Function: hold at least 2 litres of leaves and sand in a pool robot, and lift out from above. 40,000 a year.

z is up from the floor, y forward from the rear axle. Water comes up a duct that ends at z 114, centred on y 178. Outside, the duct is 121 x 28 mm. A 1.5 mm rubber flap with three 3.6 mm holes, 42 mm apart, must cover the inlet and hinge along its rear edge. Owners won't aim well, so the canister has to find the duct from 6 mm aside.

It passes an opening in the deck 170 mm wide, from y 95 to 252, which widens to 188 mm between y 159 and 188. The lid's skirt, 159 x 146 mm outside, stands inside the rim, which slopes from z 260 at the rear to 222 in front. The lid's latches hang 88 mm from the middle at y 173.5, with windows at z 231. Twelve forks on the skirt, 2 mm wide, reach 4.5 mm down outside the rim and hold it in: at y 123.5 and 195.5 on both sides, and 26 and 56 mm to each side of the middle in front and behind. The canister's ribs must miss them.

Filter mesh covers all four walls from inside. Clogged, it pushes outward with 7 kPa. A full load weighs 30 N.

PP withstands chlorine and is cheap, and polyester mesh can be welded into it. Injection moulding with four slides, one for each wall, forms the windows, ribs and barbs.

The walls are 2 mm thick and hold about 2.6 litres below the rim. Their windows give about 500 cm² of mesh. Four bars cross each window, 3 mm wide and 6.5 mm deep with their outer ribs. In the rear wall a bar carries 7 kPa x 27.5 x 128 mm = 25 N; over that span it sees about 20 MPa. The bars' upper ends push on the rim, which is too thin to hold alone and leans on the lid's forks. The ribs' sloping lower ends centre the canister in the deck.

The inlet stands up to z 140 inside, and its flap is buttoned over three T-heads, so debris stays in when the pump stops. Under the floor, a collar and twelve sloping gussets lead it on to the duct. A ledge 5 mm below the rim seats the lid, and a barb on each side takes a latch.

CAD program (build123d, mm):

```python
"""Canister."""

import math
from build123d import *

LEAST = 0.0095
FAR = 400  # reach of a tool that cuts right through
INLET_Y = 178
DUCT_W, DUCT_TOP = 116, 114
CAN_HALF, CAN_Y, CAN_WALL = 82, (98, 249), 2  # at the rim, which stands out by one wall
CAN_MIDDLE, CAN_LEDGE = sum(CAN_Y) / 2, 5  # the lid's skirt bears on a ledge so far under the rim
CAN_BARS, BAR_W, BAR_DEPTH = ((-38, -14, 14, 38), (-40, -13, 13, 40)), 3, 4.5  # ribbed bars in the side walls and in the end walls
CAN_RIM = (260, 222)  # height at the rear and at the front
RISER_TOP = 140
FLAP = 1.5
BUTTON_STEM, BUTTON_HEAD = 3.2, 8  # the flaps are buttoned over T-heads
FLAP_PEGS = [(x, 167.5) for x in (-42, 0, 42)]
LATCH_X = 87.5
LATCH_Y = CAN_MIDDLE
LATCH_BITE = 1.5


def at_x(x):
    return Plane.YZ.offset(x)


def at_y(y):
    return Plane.XZ.offset(-y)


def at_z(z):
    return Plane.XY.offset(z)


def padded(corners):
    return [(*c, 0, 0)[:4] for c in corners]


def profile(plane, corners):
    """A face through corners (u, v, blend, bow). blend: how far from the corner its rounding starts; bow: how far the side that follows bulges to its right."""
    corners = padded(corners)
    sides = []
    for (u0, v0, blend0, bow), (u1, v1, blend1, _) in zip(corners, corners[1:] + corners[:1]):
        a, b = plane.from_local_coords((u0, v0)), plane.from_local_coords((u1, v1))
        pole = (a + b) / 2 + (b - a).normalized().cross(plane.z_dir) * 2 * bow
        t0, t1 = blend0 / (b - a).length, 1 - blend1 / (b - a).length
        sides.append((a, bow, [a * (1 - s) * (1 - t) + pole * (s + t - 2 * s * t) + b * s * t for s, t in ((t0, t0), (t0, t1), (t1, t1))]))
    edges = []
    for (_, _, before), (corner, bow, poles) in zip(sides[-1:] + sides, sides):
        if (poles[0] - before[2]).length > 1e-6:
            edges.append(Edge.make_bezier(before[2], corner, poles[0]))
        edges.append(Edge.make_bezier(*poles) if bow else Edge.make_line(poles[0], poles[2]))
    face = Face(Wire(edges))
    return face if face.normal_at().dot(plane.z_dir) > 0 else -face


def mirrored(half):
    """The whole outline from its right half, which runs from the bottom to the top."""
    half = padded(half)
    left = [(-u, v, blend, half[k - 1][3] if k else 0) for k, (u, v, blend, _) in enumerate(half) if u]
    return half + left[::-1]


def inset(corners, by):
    """An anticlockwise outline moved inward."""
    corners, moved = padded(corners), []
    for before, (u, v, blend, bow), after in zip(corners[-1:] + corners, corners, corners[1:] + corners[:1]):
        a, b = math.atan2(v - before[1], u - before[0]), math.atan2(after[1] - v, after[0] - u)
        turn = math.remainder(b - a, math.tau) / 2
        reach = by / math.cos(turn)
        moved.append((u - reach * math.sin(a + turn), v + reach * math.cos(a + turn), blend and max(blend - by * math.tan(turn), 0.8), bow))
    return moved


def oblong(half, v0, v1, blend=0):
    return mirrored([(half, v0, blend), (half, v1, blend)])


def polar(r, angle, centre=(0, 0)):
    return (centre[0] + r * math.cos(math.radians(angle)), centre[1] + r * math.sin(math.radians(angle)))


def across(corners, half=FAR):
    """A side profile (y, z) drawn across the robot."""
    with BuildPart() as p:
        extrude(profile(at_x(0), corners), amount=half, both=True)
    return p.part


def lengthwise(corners, y0, y1):
    """A front profile (x, z) drawn along the robot."""
    with BuildPart() as p:
        extrude(profile(at_y(y0), corners), amount=y1 - y0, dir=(0, 1, 0))
    return p.part


def upright(corners, z0, z1, draft=0.0):
    """A plan drawn from z0 up or down to z1, narrowing by draft on the way."""
    with BuildPart() as p:
        if draft:
            loft([profile(at_z(z0), corners), profile(at_z(z1), inset(corners, draft * abs(z1 - z0)))], ruled=True)
        else:
            extrude(profile(at_z(min(z0, z1)), corners), amount=abs(z1 - z0), dir=(0, 0, 1))
    return p.part


def block(x0, x1, y0, y1, z0, z1):
    return Solid.make_box(abs(x1 - x0), abs(y1 - y0), abs(z1 - z0), Plane((min(x0, x1), min(y0, y1), min(z0, z1))))


def rectangle(u0, u1, v0, v1, blend=0):
    (u0, u1), (v0, v1) = sorted((u0, u1)), sorted((v0, v1))
    return [(u1, v0, blend), (u1, v1, blend), (u0, v1, blend), (u0, v0, blend)]


def pair(shape):
    return [shape, shape.mirror(Plane.YZ)]


RIM_SLOPE = (CAN_RIM[1] - CAN_RIM[0]) / (CAN_Y[1] - CAN_Y[0])


def rim_z(y):
    return CAN_RIM[0] + RIM_SLOPE * (y - CAN_Y[0])


def under_rim(lift=0):
    """All that lies under the canister's sloping rim."""
    return across([(300, 0), (300, rim_z(300) + lift), (0, rim_z(0) + lift), (0, 0)], FAR / 2)


def canister_plan(depth=0):
    return inset(oblong(CAN_HALF, *CAN_Y, 10), depth)


def latch_z():
    """Height of the ledge under the canister's two barbs."""
    return rim_z(LATCH_Y) - 10


def flap_button(at, z, way):
    """Stands on the face at z; the flap is stretched over its T-head."""
    (x, y), stem, head = at, BUTTON_STEM / 2, BUTTON_HEAD / 2
    front = mirrored([(stem, -0.5), (stem, FLAP + 0.1), (head, FLAP + 0.1), (head, FLAP + 1.1), (stem, FLAP + 2)])
    return lengthwise([(x + u, z + way * v) for u, v, *_ in front], y - stem, y + stem)


def button_windows(pegs, z, way, over=0.0):
    """Under each head, for the steel that forms it; the flap covers them."""
    stem, head = BUTTON_STEM / 2, BUTTON_HEAD / 2
    return [block(x + sx * stem, x + sx * (head + 0.3), y - stem - 0.2, y + stem + 0.2, z + way * over, z - way * 4) for x, y in pegs for sx in (1, -1)]


CAN_DRAFT = 0.015


def canister_body(depth=0):
    return upright(canister_plan(CAN_WALL + depth), CAN_RIM[0] + 2, DUCT_TOP + depth, CAN_DRAFT)


def rim_loft(rows):
    """A body that slopes with the rim, through rows of its depth inside the canister's plan and its drop under the rim."""
    stretch = math.hypot(1, RIM_SLOPE)
    with BuildPart() as p:
        planes = [Plane((0, 0, rim_z(0) - drop), x_dir=(1, 0, 0), z_dir=(0, -RIM_SLOPE, 1)) for _, drop in rows]
        loft([profile(plane, [(x, y * stretch, *rest) for x, y, *rest in canister_plan(depth)]) for plane, (depth, _) in zip(planes, rows)], ruled=True)
    return p.part


def skirt_seat():
    return rim_loft([(CAN_WALL - 0.1, -1), (CAN_WALL + 0.3, 0.8), (CAN_WALL + 0.4, CAN_LEDGE)])


def riser(depth=0):
    """The inlet's mouth that stands in the canister's floor."""
    return upright(inset(oblong(DUCT_W / 2 + 3, INLET_Y - 15, INLET_Y + 15, 5), depth), DUCT_TOP - bool(depth), RISER_TOP - depth, 0.02)


def wall_plane(side, depth):
    """A plane in the canister's right, front, left or rear wall (0 to 3); its x runs along the wall from the middle, its y up from the floor."""
    out = Vector(*polar(1, 90 * side))
    reach = (CAN_HALF, (CAN_Y[1] - CAN_Y[0]) / 2)[side % 2] - CAN_WALL - depth - CAN_DRAFT * (CAN_RIM[0] + 2 - DUCT_TOP)
    return Plane(Vector(0, CAN_MIDDLE, DUCT_TOP) + out * reach, x_dir=Vector(0, 0, 1).cross(out), z_dir=out - Vector(0, 0, CAN_DRAFT))


def rim_height(side, along):
    """Of the rim over the floor, at a place along a wall."""
    return rim_z((CAN_MIDDLE + along, CAN_Y[1], CAN_MIDDLE - along, CAN_Y[0])[side]) - DUCT_TOP


def window(side):
    """The outline of the screened part of a wall."""
    half = (61, 68)[side % 2]
    return [(half, 6), (half, rim_height(side, half) - 12), (-half, rim_height(side, -half) - 12), (-half, 6)]


def bar_rib(side, along):
    """Stiffens a bar against a clogged mesh; its ramp centres the canister in the deck's opening."""
    top = rim_height(side, along) - 1.5
    rows = ((0.5, BAR_W / 2, 1, top), (-BAR_DEPTH, BAR_W / 2 - 0.2, 19, top - 3))
    with BuildPart() as p:
        loft([profile(wall_plane(side, depth), rectangle(along - half, along + half, low, high)) for depth, half, low, high in rows], ruled=True)
    return p.part


def funnel():
    """Gussets round the collar, which catch the duct's rim from 6 mm aside."""
    def gusset(reach):
        side = [(reach + 1, DUCT_TOP + 1), (reach + 0.5, DUCT_TOP - 4), (reach + 7.5, DUCT_TOP - 14), (reach + 9.5, DUCT_TOP - 14), (reach + 9.9, DUCT_TOP + 1)]
        return lengthwise(side, -3, 3) & upright(rectangle(0, 90, -1, 1), DUCT_TOP + 1, DUCT_TOP - 15, LEAST)

    ends = [Location((0, INLET_Y + y, 0), (0, 0, turn)) * gusset(DUCT_W / 2 + 4) for y in (-6, 6) for turn in (0, 180)]
    return ends + [Location((x, INLET_Y, 0), (0, 0, turn)) * gusset(14.3) for x in (-52, -26, 26, 52) for turn in (90, 270)]


def barb():
    """A shelf on two gussets, which reaches out into the right latch's window."""
    z, wall = latch_z(), CAN_HALF - CAN_WALL - 1.5
    tip = LATCH_X + LEAST * (290 - z) + LATCH_BITE
    side = [(wall, z - 0.1), (tip, z), (tip, z + 0.6), (tip - 3.4, z + 6.5), (wall + 2, z + 8), (wall + 2, z + 2.5), (wall, z + 2.5)]
    with BuildPart() as p:
        loft([profile(at_x(x), oblong(half, z - 1, z + 9)) for x, half in ((wall, 6.1), (tip, 5.9))], ruled=True)
        loft([profile(at_x(x), oblong(half, z + low, z + 10)) for x, half, low in ((wall, 3.9, 2.1), (tip, 4.1, 1.9))], ruled=True, mode=Mode.SUBTRACT)
        add(lengthwise(side, -9, 9), mode=Mode.INTERSECT)
    return p.part.moved(Location((0, LATCH_Y, 0)))


with BuildPart() as p:
    add(canister_body())
    add(rim_loft([(0.3, -2), (0.3, CAN_LEDGE + 0.5), (CAN_WALL + 1.2, CAN_LEDGE + 5)]))
    add(canister_body(CAN_WALL), mode=Mode.SUBTRACT)
    add(under_rim(), mode=Mode.INTERSECT)
    add([riser()] + funnel())
    add(upright(oblong(DUCT_W / 2 + 6.5, INLET_Y - 16.6, INLET_Y + 16.6, 6), DUCT_TOP, DUCT_TOP - 4, 0.02))  # collar round the duct
    add(upright(oblong(DUCT_W / 2 + 4, INLET_Y - 14.3, INLET_Y + 14.3, 4), DUCT_TOP, DUCT_TOP - 5, -0.1), mode=Mode.SUBTRACT)
    add(upright(oblong(DUCT_W / 2 + 1, INLET_Y - 13, INLET_Y + 13, 4), DUCT_TOP, RISER_TOP - CAN_WALL, 0.02), mode=Mode.SUBTRACT)
    add(upright(oblong(DUCT_W / 2 - 3, INLET_Y - 7, INLET_Y + 11.5, 3), DUCT_TOP, RISER_TOP + 1), mode=Mode.SUBTRACT)
    add(button_windows(FLAP_PEGS, RISER_TOP, 1), mode=Mode.SUBTRACT)
    add([flap_button(at, RISER_TOP, 1) for at in FLAP_PEGS])
    for side in range(4):
        plane = wall_plane(side, CAN_WALL + 1)
        with BuildSketch(plane, mode=Mode.PRIVATE) as panes:
            add(profile(Plane.XY, [(*c, 4) for c in window(side)]))
            with Locations([(along, 0) for along in CAN_BARS[side % 2]]):
                Rectangle(BAR_W + 0.1, FAR, mode=Mode.SUBTRACT)
        extrude(panes.sketch, amount=CAN_WALL + 2, dir=plane.z_dir, mode=Mode.SUBTRACT)
        add([bar_rib(side, along) for along in CAN_BARS[side % 2]])
    add(pair(barb()))
    add(skirt_seat(), mode=Mode.SUBTRACT)

result = p.part
```
